Sleeve for the cable exit of a fibre plug: it should spread the bend when a 2.0 mm cord is pulled sideways with up to 23 N, in any direction. The cord should not go below 30 mm radius.

From the boot's front end, toward the cable, it covers:
- a groove 3.4 mm in diameter, 0 to 1.1, which must retain it, with a 5.6 mm flange just ahead
- a 4.0 mm shoulder and crimp ring, 1.1 to 6.8
- the ring's cone, then its 2.8 mm neck from 7.8 to 10.6.

A sliding grip with a bore of at least 6.0 mm surrounds the first 6.1 mm, and 8.1 mm when pulled back. The boot may reach 50 mm. It waits on the cord during assembly and is pushed up by hand. Indoors, -20 to +70 °C; 200,000 a year.

The boot must stretch over a 4.0 mm shoulder and then bend with the cord, so it is TPE. It is moulded on a pin between two side blocks. A 3.4 mm lip snaps into the groove. It stretches 18% on the way. Its ramped front leads it over the crimp ring, and its sloped back lets it strip off the pin.

The front 7.5 mm is plain and 5.5 mm across, clear of the grip. From there it tapers to 3.2 mm at 34.5 mm, softer toward the tip, with a hole for the cord that narrows to 2.2 mm. Thirteen rows of 0.7 mm slots, 1.8 mm apart, start just behind the crimp neck. Each row is a quarter turn from the last and leaves two 1.4 mm webs, so it bends every way.

It does not meet the 30 mm limit by itself. Slots for one direction come every 3.6 mm and shut only at about 8 to 13 mm radius, so the cord must also be laid with care.

The part in CadQuery (millimetres):

```python
"""SC boot."""

import cadquery as cq

PLAY = 0.2  # between pieces that slide
BREAK = 0.2  # on edges
JACKET_D = 2.0
LIP_D, LIP_L, COLLAR_L = 3.4, 1.1, 0.5
POST_D, POST_L = 3.2, 5.0  # the plug's post, inside the crimp ring
RING_Z = LIP_L + COLLAR_L
TAIL_L = RING_Z + POST_L
RING_WALL, RING_CONE, RING_L, RING_NECK = 0.4, 1.0, 9.0, 2.0
RING_D = POST_D + 2 * RING_WALL
SC_BOOT = dict(d=5.5, tip=3.2, plain=7.5, length=34.5, rows=13, pitch=1.8, web=1.4, lead=0)
BOOT_SLOT, BOOT_BORE = 0.7, JACKET_D + PLAY


def profile(*points):
    """An outline of (x, z) points, to be revolved about z."""
    return cq.Workplane("XZ").polyline(points).close()


def boot_bore(length, lead):
    """A lip that snaps into the plug's groove, ramped to strip off its core; the crimp ring's pocket; a taper to the tip"""
    ring, lip, neck = RING_D / 2, LIP_D / 2, (RING_NECK + PLAY / 2) / 2 + RING_WALL
    start, end = lead + LIP_L, lead + TAIL_L + BREAK
    mouth = [(ring, 0), (ring, lead)] if lead else [(ring, 0)]
    return profile(
        (0, 0), *mouth, (lip, lead + ring - lip), (lip, start - BREAK), (ring, start), (ring, end), (neck, end + RING_CONE),
        (neck, lead + RING_Z + RING_L), (BOOT_BORE / 2, length), (0, length)
    ).revolve(360, (0, 0, 0), (0, 1, 0))


def make_boot(d, tip, plain, length, rows, pitch, web, lead):
    """Pairs of slots, each row a quarter turn from the last, let the cone bend every way."""
    boot = (
        profile((0, 0), (d / 2, 0), (d / 2, plain), (tip / 2, length), (0, length))
        .revolve(360, (0, 0, 0), (0, 1, 0))
        .edges(">Z")
        .fillet(BREAK)
        .cut(boot_bore(length, lead))
    )
    for row in range(rows):
        slots = (
            cq.Workplane("XY", origin=(0, 0, length - (rows - row) * pitch))
            .polarArray(web / 2, 90 * (row + 1), 360, 2)
            .box(d, d, BOOT_SLOT, centered=(False, True, True), combine=False)
        )
        boot = boot.cut(slots)
    return boot


result = make_boot(**SC_BOOT)
```
